A robot's wrist has a 46 mm round opening through which a fitter reaches the motor's plugs, and this cover must shut it against coolant mist and swarf. It lies in a recess 56 × 68 mm with 9 mm corners, 4.5 mm deep across the middle but 4.0 mm at the screws, since the wrist's cast top falls 1 degree toward both short ends, on a gasket that is 0.8 mm thick when squeezed; from the middle, M3 threads stand at 21.5 mm across and 27.5 along, in all four corners, and take button screws with heads 1.65 mm high. Nothing may stand above the recess, because the wrist swings inside a fork, and 300 a year are needed.

The depth at the screws sets the thickness: 4.0 less 0.8 for the gasket and 1.65 for the heads leaves 1.55 mm. A 2 mm lid would lift the heads 0.45 mm out of the recess, so this one is 1.5 mm thick, a standard sheet, and the heads stay 0.05 mm inside.

5052 aluminium is light and stands coolant well once painted. Paint 0.06 mm thick on both faces would lift the heads 0.07 mm out of the recess, so only the outer face is painted, and the seats under the heads are masked. A flat piece with four holes needs only a laser and deburring.

At 55 × 67 mm with 8.5 mm corners it has half a millimetre free all round, so it drops in and can be lifted out after painting. The 3.4 mm holes leave more than 3 mm of metal to the rounded corners. The outline is symmetrical, so the lid fits either way round, and either face can be the painted one.

The part in FreeCAD (millimetres):

```python
"""Wrist lid."""

import FreeCAD as App
import Part
from FreeCAD import Vector

CLEARANCE = {3: 3.4, 4: 4.5, 5: 5.5, 6: 6.6, 8: 9, 10: 11}
LID = 1.5  # at most 1.55, or the screws' heads stand out of the recess
LID_WIDE = 55
LID_LONG = 67
LID_CORNER = 8.5
LID_SCREWS = (21.5, 27.5)


def corners(u, v, about=(0, 0)):
    return [(about[0] + a * u, about[1] + b * v) for a, b in ((1, 1), (-1, 1), (-1, -1), (1, -1))]


def oblong(wide, high, thick, radius):
    box = Part.makeBox(wide, high, thick, Vector(-wide / 2, -high / 2, 0))
    uprights = [e for e in box.Edges if e.BoundBox.ZLength > thick / 2]
    return box.makeFillet(radius, uprights)


def discs(d, thick, spots=((0, 0),)):
    return [Part.makeCylinder(d / 2, thick, Vector(u, v, 0)) for u, v in spots]


LID_SPOTS = corners(*LID_SCREWS)


result = oblong(LID_WIDE, LID_LONG, LID, LID_CORNER).cut(discs(CLEARANCE[3], LID, LID_SPOTS))
Part.show(result)
```
